A nut is needed to clamp two bearing inner rings on a screw shaft, by way of a loose collar of 16.5 mm diameter.

Measure from the collar's outer face. The shaft has an M12 × 1 thread up to 6 mm from there, then steps down to 8 mm for a coupling that starts at once. A housing bore of 24 mm surrounds the first 0.9 mm; beyond it there is an open pocket, reached by a spanner from above.

The nut takes up to 3,240 N of axial load, in a shaft that turns at up to 2,550 rpm in both directions and reverses hard. It must not work loose, and it must come off again for a bearing change without harm to the shaft's thread. 1,500 a year.

The thread length sets the nut at 6 mm, which is about six turns. If half the thread's cylinder carries the load, 3,240 N shears it at about 30 MPa, so plain C45 turned from bar will do.

The outside is 22 mm, 1 mm clear of the housing bore all round. Four flats, 19 mm across, are milled on it. Most of their length stands in the open pocket, where an ordinary spanner reaches them.

Clamping alone might not survive the reversals, so an M3 set screw locks the nut. It goes in radially at half length, through one of the four corners, where the wall is thickest: 5 mm, enough to take a 5 mm screw flush. The set screw has a brass tip, which spares the shaft's thread and lets the nut be taken off again.

The part in build123d (millimetres):

```python
"""Lock nut. M12 x 1, four spanner flats, and a set screw in one corner."""

from build123d import *

EDGE = 0.5
LOCK_M = 12
LOCK_D = 22
LOCK_FLATS = 19
LOCK_L = 6
GRUB_M = 3
GRUB_X = 3
UP = (Align.CENTER, Align.CENTER, Align.MIN)
DOWN = (Align.CENTER, Align.CENTER, Align.MAX)


def facing(x, y, z, way):
    """A place on a face whose normal is way."""
    return Plane((x, y, z), z_dir=way).location


with BuildPart() as nut:
    Cylinder(LOCK_D / 2, LOCK_L, align=UP)
    chamfer(nut.edges().filter_by(GeomType.CIRCLE), EDGE)
    Box(LOCK_FLATS, LOCK_FLATS, LOCK_L, rotation=(0, 0, 45), align=UP, mode=Mode.INTERSECT)
    Hole(LOCK_M / 2)
    with Locations(facing(0, LOCK_D / 2, GRUB_X, (0, 1, 0))):
        Cylinder(GRUB_M / 2, LOCK_D / 2, align=DOWN, mode=Mode.SUBTRACT)

result = nut.part
```
